- Needed: 100,000 a year, one per three-phase link between two breakers 45 mm apart.
- Holds three copper bars apart while resin is injected round everything, then stays inside as insulation for 690 V.
- Datum: x from mid-length, y from the front mould face, z from the fork tips.
- Bars, each 50 × 6.7 × 1.5 mm on edge, pushed in from below:
  - rear: x −13.5, y 8.2, top z 27.7, top corners R4 left, R9 right
  - middle: x 0, y 5.5, top z 28, R5 and R8
  - front: x 13.5, y 2.8, top z 28.3, R6 and R7
- A 5 mm wide leg drops from each bar end. The rear bar's legs turn forward at z 14.6 to 16.1; the middle bar's slope forward below z 17.9.
- Mould: faces at y 0 and 11, ends at x ±44, floor at z 14.5 to 15.2 between the legs, top at z 30.3, with gates at x ±22.5, y 5.5. Pads press down at y 4.5 to 9.8, up to 8.6 mm either side of x 0 and from x ±36.4 to ±42.1.
- A fault drives neighbouring bars against the walls with 670 N.
- Keep 0.8 mm of solid resin and 5 mm of sealed joint between phases.

Three channels, all open downwards, let a plain two-plate mould form the part, with 0.5° of draft. PA6-GF30 V0 gives stiff, flame-retardant walls.

Each channel is as wide as the strip at its roof, so the copper backs the walls against melt and fault forces. The partitions are 1.2 mm thick there and about 1 mm where the mouth begins to flare; their lips thin to 0.5 mm, over 4 mm below the bars. Three pairs of 0.3 mm crush ribs grip each bar and run up to the roof, so the core can draw. The roof corners copy the bars' radii, which makes a wrong or reversed bar stand proud.

Only walls that a leg crosses are notched, 8.4 mm wide, which leaves 5.6 mm of joint between phases. Flared mouths guide the bars in.

For the second shot, seven feet stand on the mould's floor, ribs reach both side faces, and dished seats on top take the pads. Four ports through the roof bring melt underneath early. Where a bar stops well short of the block's end, the rest is cored out.

The part in CadQuery (millimetres):

```python
"""Carrier."""

from math import radians, tan
import cadquery as cq

BREAKER_PITCH, POLE_PITCH = 45, 13.5
BREAKERS = (-BREAKER_PITCH / 2, BREAKER_PITCH / 2)
L1, L2, L3 = POLES = (-1, 0, 1)  # pole pitches from a breaker's middle
DRAFT = 0.5
LENGTH, DEPTH, TOP, FLOOR = 88, 11, 30.3, 15.1
PARTING_Y, SKIRT_Z = 1.7, 14
WEB_Z, SEAM_Y, SEAM_STEP = 14.5, 4, 0.15
WEB_LINE = [(0, FLOOR), (PARTING_Y, WEB_Z), (SEAM_Y, WEB_Z), (SEAM_Y + SEAM_STEP, WEB_Z + SEAM_STEP),
            (DEPTH, WEB_Z + SEAM_STEP)]
POCKETS = (-BREAKER_PITCH, 0, BREAKER_PITCH)
COPPER = 1.5
NECK = 5
LEAD_IN = 1
LANE_PITCH = 2.7
LANE = {pole: DEPTH / 2 - pole * LANE_PITCH for pole in POLES}  # L1 runs at the rear
BEND_Z = {L1: 17.6, L2: 17.9}  # where the cranks leave their lanes
SPINE_AT = {pole: (pole * POLE_PITCH, y) for pole, y in LANE.items()}
SPINE_LENGTH = BREAKER_PITCH + NECK
SPINE_HEIGHT = 6.7
SPINE_TOP = {L1: 27.7, L2: 28, L3: 28.3}  # over 5 clear of the cranks that pass beneath, for 690 V sealed
SPINE_Z = {pole: top - SPINE_HEIGHT for pole, top in SPINE_TOP.items()}
SPINE_R = {L1: (4, 9), L2: (5, 8), L3: (6, 7)}  # unlike corners seat a spine in one channel, one way round
CARRIER_LENGTH, CARRIER_DEPTH, CARRIER_R = 85, 9, 0.5
CARRIER_Z, CARRIER_SPLIT, CARRIER_TOP = 16.4, 25.6, 29.2
WALL, END_PLAY, MOUTH_Z, MOUTH_ANGLE = 1.2, 0.2, 17, 30
CHANNEL_LENGTH = SPINE_LENGTH + END_PLAY
GRIP_PITCH, GRIP_WIDTH, GRIP_RAMP, GRIP_BITE = 18, 0.3, 3, 0.05
NOTCH, NOTCH_BEVEL = 8.4, 0.7
CORED_ENDS = [(pole, side) for pole in POLES for side in (-1, 1) if side != pole]
PORT_X = {L1: BREAKER_PITCH / 2, L2: 31, L3: BREAKER_PITCH / 2}
PORT_LENGTH, PORT_WIDTH = 8, 1.4
FOOT_LENGTH, FOOT_DEPTH, MIDDLE_FOOT_X, END_FOOT_SHIFT = 5, 3, -2, 2
FEET = [(MIDDLE_FOOT_X, (DEPTH + CARRIER_DEPTH) / 2),
        *[(x + side * POLE_PITCH / 2, (DEPTH + side * CARRIER_DEPTH) / 2) for x in BREAKERS for side in (-1, 1)],
        *[(side * CARRIER_LENGTH / 2, DEPTH / 2 + side * END_FOOT_SHIFT) for side in (-1, 1)]]
RIB_PITCH, RIB_WIDTH, RIB_HEIGHT = 12.4, 1, 2.7
SEAT_LENGTH, SEAT_FLAT, SEAT_DISH, SEAT_FRONT_Z, SEAT_REAR_Z = 20, 8, 0.5, 29.6, 28.4


def slot(length, top, bottom=SKIRT_Z, draft=DRAFT):
    """A drafted slot up from the carrier's underside, as wide as the strip at its top."""
    spread = 2 * (top - bottom) * tan(radians(draft))
    return (
        cq.Workplane("XY", origin=(0, 0, bottom))
        .rect(length + spread, COPPER + spread)
        .extrude(top - bottom, taper=draft)
    )


def channel(pole):
    """The room for a spine, which fills it and backs its walls."""
    low, top, face = SPINE_Z[pole], SPINE_TOP[pole], COPPER / 2 - GRIP_BITE
    part = slot(CHANNEL_LENGTH, top)
    for end, radius in zip(("<X", ">X"), SPINE_R[pole]):
        part = part.faces(">Z").edges(end).fillet(radius)
    # Three pairs of ramped crush ribs grip the spine; they run up to the roof, so that the core draws
    grips = (
        cq.Workplane("YZ")
        .polyline([(COPPER, low - GRIP_RAMP), (COPPER, top), (face, top), (face, low + LEAD_IN)])
        .close()
        .extrude(GRIP_WIDTH / 2, both=True)
        .mirror("XZ", union=True)
    )
    for x in (-GRIP_PITCH, 0, GRIP_PITCH):
        part = part.cut(grips.translate((x, 0, 0)))
    return part


def housing_form():
    """The housing above its underside at the feet, drafted from the jaws' parting."""
    roof = [(DEPTH, CARRIER_TOP), (0, CARRIER_TOP)]
    floor = [(0, FLOOR), (PARTING_Y, FLOOR), (DEPTH, FLOOR + (DEPTH - PARTING_Y) * tan(radians(DRAFT)))]
    part = cq.Workplane("YZ").polyline(floor + roof).close().extrude(LENGTH / 2, both=True)
    # Between the three legs at each breaker the mould's floor drops to a stepped web; its front slope ends at the jaws' parting
    seam = [(y, z + abs(y - PARTING_Y) * tan(radians(2 * DRAFT))) for y, z in WEB_LINE]
    web = cq.Workplane("YZ").polyline(seam + roof).close().extrude(POLE_PITCH, both=True)
    for x in BREAKERS:
        part = part.union(web.translate((x, 0, 0)))
    return part


# Bar down to the housing's underside, drafted both ways from its parting line
plan = cq.Sketch().rect(CARRIER_LENGTH, CARRIER_DEPTH).vertices().fillet(CARRIER_R)
middle = (0, DEPTH / 2, CARRIER_SPLIT)
carrier = (
    cq.Workplane(cq.Plane(middle, (1, 0, 0), (0, 0, -1)))
    .placeSketch(plan)
    .extrude(CARRIER_SPLIT - SKIRT_Z, taper=DRAFT)
    .intersect(housing_form())
)
carrier = carrier.union(
    cq.Workplane("XY", origin=middle).placeSketch(plan).extrude(CARRIER_TOP - CARRIER_SPLIT, taper=DRAFT)
)

# Dished seats for the mould's hold-down pads
front, rear = [
    [(-SEAT_LENGTH / 2, TOP), (-SEAT_LENGTH / 2, z + SEAT_DISH), (-SEAT_FLAT / 2, z),
     (SEAT_FLAT / 2, z), (SEAT_LENGTH / 2, z + SEAT_DISH), (SEAT_LENGTH / 2, TOP)]
    for z in (SEAT_FRONT_Z, SEAT_REAR_Z)
]
seat = (
    cq.Workplane("XZ")
    .polyline(front).close()
    .workplane(offset=-DEPTH)
    .polyline(rear).close()
    .loft(ruled=True)
)
for x in POCKETS:
    carrier = carrier.cut(seat.translate((x, 0, 0)))

# Ribs centre it between the mould's jaws
for y, up in ((DEPTH / 4, 1), (3 * DEPTH / 4, -1)):
    for x in BREAKERS:
        carrier = carrier.union(
            cq.Workplane("XY", origin=(x, y, CARRIER_SPLIT + up * RIB_HEIGHT / 2))
            .rarray(RIB_PITCH, 1, 2, 1)
            .box(RIB_WIDTH, DEPTH / 2, RIB_HEIGHT)
        )

# A channel for each spine, cored on past its stops
for pole in POLES:
    carrier = carrier.cut(channel(pole).translate((*SPINE_AT[pole], 0)))
for pole, side in CORED_ENDS:
    stop, end = pole * POLE_PITCH + side * (CHANNEL_LENGTH / 2 + WALL), side * (CARRIER_LENGTH / 2 - WALL)
    carrier = carrier.cut(slot(abs(end - stop), SPINE_TOP[pole]).translate(((stop + end) / 2, LANE[pole], 0)))
    # A port by the housing's gate leads its melt under the carrier, which evens the pressure
    carrier = carrier.cut(
        cq.Workplane("XY", origin=(side * PORT_X[pole], LANE[pole], SPINE_TOP[pole]))
        .slot2D(PORT_LENGTH, PORT_WIDTH)
        .extrude(CARRIER_TOP - SPINE_TOP[pole])
    )

# Bevelled notches, only in the walls that a crank crosses, leave 5.6 of joint from phase to phase
for pole, z in BEND_Z.items():
    y = LANE[pole] - COPPER / 2
    notch = (
        cq.Workplane("YZ")
        .polyline([(0, FLOOR), (y, FLOOR), (y, z), (y - NOTCH_BEVEL, z - NOTCH_BEVEL), (0, z - NOTCH_BEVEL)])
        .close()
        .extrude(NOTCH / 2, both=True)
    )
    for x in BREAKERS:
        carrier = carrier.cut(notch.translate((x + pole * POLE_PITCH, 0, 0)))

# The walls end in flared mouths, but for seven feet, which stand on the mould's floor clear of the legs
mouths = cq.Workplane("XY").box(LENGTH, 2 * DEPTH, 2 * CARRIER_Z)
for x, y in SPINE_AT.values():
    mouths = mouths.union(slot(CHANNEL_LENGTH, MOUTH_Z, CARRIER_Z, MOUTH_ANGLE).translate((x, y, 0)))
feet = cq.Workplane("XY").pushPoints(FEET).rect(FOOT_LENGTH, FOOT_DEPTH).extrude(MOUTH_Z)
carrier = carrier.cut(mouths.cut(feet))

result = carrier
```
